- Bearing pin for the sprung arm of a belt sander. It also keeps the arm and its torsion spring from lifting off.
- Datum: face of the ear on the fixed arm; heights count upward from it.
- Ear: M8 thread, 10.5 mm deep. The belt's edge runs 12 mm below the face.
- On the ear: a shim, 12 mm bore and 0.5 mm thick, then the arm's bush, 12 mm bore and 20 mm long. The arm swings through 50 degrees and must stay free.
- Above the bush: the spring's upper turns, of 4 mm wire, 18.6 mm inside and 18.2 mm when fully wound. The centre of the top turn is at 37 mm.
- Load: the belt pulls on the arm with about 120 N, 32 mm below the ear's face.
- It is fitted after these, from above, by hand, with threadlocker on its thread. Steel dust is about, and the bush runs dry.
- 4,000 a year.

Apart from a slot, every surface is round about one axis, so the post is turned from free-cutting bar, thread included.

The 11.96 mm journal is 20.8 mm long, against 20.5 mm of shim and bush. When the post is screwed down hard, the arm keeps 0.3 mm of end play and cannot be pinched. Above it the post widens to 17.2 mm. This shoulder holds the arm down, and it steadies the spring's upper turns while leaving 0.5 mm all round when they are fully wound. A 21 mm head at 39 mm overlaps the coil's inside by 1.2 mm and stops it from climbing off.

The weakest section is the 6.4 mm relief above the thread. Alone it would carry 120 x 32 = 3840 N mm from the belt, or 32 x 3840/(π x 6.4³) = 149 MPa, before the spring adds its share. The journal's end therefore seats on the ear and must be tight. The threadlocker keeps the swinging arm and the sander's shaking from working it loose. A 1.5 mm slot in the head takes a screwdriver from above.

The model, in build123d:

```python
"""Pivot post."""

from build123d import *

EAR_Z = -45
ROOT_Z = -44.5
POST_THREAD = 10.5
POST_H = 41
PIVOT_D = 12
BUSH_L = 20
CUT = Mode.SUBTRACT


def revolved(profile):
    """A piece that is one revolve about z of corners (radius, z) or (radius, z, fillet)."""
    with BuildPart() as piece:
        with BuildSketch(Plane.XZ) as sketch:
            Polygon(*[p[:2] for p in profile], align=None)
            for r, z, radius in (p for p in profile if len(p) > 2):
                fillet(sketch.vertices().sort_by_distance((r, z, 0))[0], radius)
        revolve(axis=Axis.Z)
    return piece.part


def pivot_post_profile():
    shoulder, journal = ROOT_Z + BUSH_L - EAR_Z + 0.3, PIVOT_D / 2 - 0.02
    return [(0, -POST_THREAD), (3.2, -POST_THREAD), (4, 0.8 - POST_THREAD), (4, -2), (3.2, -2), (3.2, 0), (journal, 0), (journal, shoulder),  # M8
            (8.6, shoulder), (8.6, POST_H - 2), (10.5, POST_H - 2), (10.5, POST_H - 1), (6, POST_H), (0, POST_H)]


with BuildPart() as post:
    add(revolved(pivot_post_profile()))
    with Locations((0, 0, POST_H)):
        Box(24, 1.5, 3.2, mode=CUT)

result = post.part
```
